The upper arm of a picking robot has two side plates, 26 mm apart, between shoulder and elbow. Measured across and up from the shoulder axis, round housings with 27 mm spigots and four M3 screws on a 33.5 mm circle sit at (0, 0) and (0, 260). Spacers stand at (±22, 65) and (±22, 160), and the elbow servo's at (±20, 198.5) and (±20, 229.5). Its pinion's 12 mm bush is at (0, 232.5), a 16 mm cable grommet at (0, 188.5), a 7 mm stop pin at (0, 26). Cable clips sit at (0, 48), (0, 140) and (±11, 140), shell holders at (±20, 12). A 7 mm stop, 25 mm from the elbow, must land 115° either side of straight. Shoulder torque peaks at 13 N m. The shell leaves 60 mm of width. Forty a year.

Two thin plates held apart are stiffer sideways than one thick one, and spacers are cheap. I take 2 mm 6061 and cut it by laser. Both housings' holes and the bush's are then bored in one set-up, since they set the elbow's gear mesh.

I make both plates alike, with every hole in each. Some holes stay unused, but there is one drawing and no left or right to mix up.

The plate is 53 mm wide and narrows to a round head at the elbow. The shoulders of that step carry two notches, which catch the elbow's stop at 115°.

A window of 34 x 56 mm takes out about 10 g. Beside it two legs of 9.5 mm remain, with a section modulus of 2 x (53³ - 34³) / (6 x 53) = 689 mm³. With 13 N m on the pair, that is 13,000 / (2 x 689) = 9 MPa.

CAD program (CadQuery, mm):

```python
"""Link plate. Both plates of the upper arm are alike. The shoulder is the origin, y runs to the elbow."""

import math
import cadquery as cq

UPPER_ARM = 260  # shoulder to elbow
ELBOW_SWING = 110
OVERRUN = 5  # from a software limit to its stop
CLEAR = {2.5: 2.9, 3: 3.4, 4: 4.5, 5: 5.5}
THIN = 2
MODULE = 1
PINION_TEETH = 22
ELBOW_TEETH = 33
SERVO_POSTS = [(x, y) for x in (-3, -34) for y in (-20, 20)]
JOURNAL_BUSH = (12, 3)
STOP_D = 7
STOP_NOTCH = 1
STOP_PLAY = 0.1
SPOOL_D = 40
SPOOL_SPIGOT = 27
SPOOL_PCD = 33.5
SHOULDER_STOP_R = 26
ARM_FOOT, ARM_TOP = -20, UPPER_ARM + 31  # along the arm, from the shoulder
ARM_HALF = (35, 32)  # half width at the foot and at the top
SHELL_WALL = 1.6
ARM_SCREWS = [(x, z) for z in (65, 160) for x in (-22, 22)]
ARM_CLEAT_Z = 12
PLATE_HALF = 26.5
PLATE_WINDOW = (102, 34, 56)  # y of its middle, width and length
GROMMET_Z, GROMMET_HOLE, ARM_CLIP = 188.5, 16, (0, 48)
ELBOW_STOP_R = 25
COUPLING_CLIPS = [(x, 140) for x in (0, 11, -11)]  # they hold the sockets of servo bus, camera and ranger
CLEAT_SCREW = 13


def polar(radius, degrees):
    return radius * math.cos(math.radians(degrees)), radius * math.sin(math.radians(degrees))


def bolt_circle(d, count=4, start=45):
    return [polar(d / 2, start + 360 * k / count) for k in range(count)]


def moved(points, place):
    return [(place * cq.Location((x, y, 0))).toTuple()[0][:2] for x, y in points]


def centres(teeth, pinion=PINION_TEETH):
    """From a pinion's axis to its gear's."""
    return (teeth + pinion) * MODULE / 2


ARM_TAPER = math.degrees(math.atan((ARM_HALF[0] - ARM_HALF[1]) / (ARM_TOP - ARM_FOOT)))
ELBOW_SERVO = cq.Location((0, UPPER_ARM - centres(ELBOW_TEETH), 0), (0, 0, 1), 90)


def arm_cleat_points(x):
    """Screws at the depth x from the inner faces of the upper arm's walls, square to them."""
    half = ARM_HALF[0] - (ARM_CLEAT_Z - ARM_FOOT) * math.tan(math.radians(ARM_TAPER))
    across, along = polar(SHELL_WALL + x, ARM_TAPER)
    return [(side * (half - across), ARM_CLEAT_Z - along) for side in (-1, 1)]


end = 90 - ELBOW_SWING - OVERRUN  # direction of the elbow's stop where it meets the notch in the plate's shoulder
elbow = cq.Vector(0, UPPER_ARM)
stop = elbow + cq.Vector(*polar(10, end)) + cq.Vector(*polar(STOP_D / 2 - STOP_NOTCH, end - 90))
notch = elbow + cq.Vector(*polar(ELBOW_STOP_R, end)) + cq.Vector(*polar(2 * STOP_PLAY, end + 90))
right = [
    (SPOOL_D / 2 - 6, -6),
    (PLATE_HALF, 2),
    (PLATE_HALF, stop.y + (PLATE_HALF - stop.x) * math.tan(math.radians(end))),
    (stop.x, stop.y),
]

window = (
    cq.Workplane("XY")
    .box(*PLATE_WINDOW[1:], THIN, centered=(True, True, False))
    .edges("|Z")
    .fillet(6)
    .translate((0, PLATE_WINDOW[0], 0))
)

plate = (
    cq.Workplane("XY")
    .polyline(right + [(-x, y) for x, y in right[::-1]])
    .close()
    .extrude(THIN)
    .edges("|Z")
    .filter(lambda e: abs(e.Center().y - right[1][1]) < 0.1)
    .fillet(4)
    .edges("|Z")
    .filter(lambda e: abs(e.Center().y - right[2][1]) < 0.1)
    .fillet(1.5)
)
spools = cq.Workplane("XY").pushPoints([(0, 0), (0, UPPER_ARM)]).circle(SPOOL_D / 2 + 0.5).extrude(THIN)
plate = plate.union(spools).cut(window)

plate = (
    plate.faces(">Z")
    .workplane(origin=(0, 0, 0))
    .pushPoints([(0, 0), (0, UPPER_ARM)])
    .hole(SPOOL_SPIGOT)
    .pushPoints(moved([(0, 0)], ELBOW_SERVO))
    .hole(JOURNAL_BUSH[0])
    .pushPoints([(0, GROMMET_Z)])
    .hole(GROMMET_HOLE)
    .pushPoints([(0, SHOULDER_STOP_R)])
    .hole(STOP_D + STOP_PLAY)
    .pushPoints([(-notch.x, notch.y), (notch.x, notch.y)])
    .hole(STOP_D + 4 * STOP_PLAY)
    .pushPoints(bolt_circle(SPOOL_PCD) + moved(bolt_circle(SPOOL_PCD), cq.Location((0, UPPER_ARM, 0))))
    .hole(CLEAR[3])
    .pushPoints(ARM_SCREWS + [ARM_CLIP] + COUPLING_CLIPS + moved(SERVO_POSTS, ELBOW_SERVO) + arm_cleat_points(CLEAT_SCREW))
    .hole(CLEAR[3])
)

result = plate
```
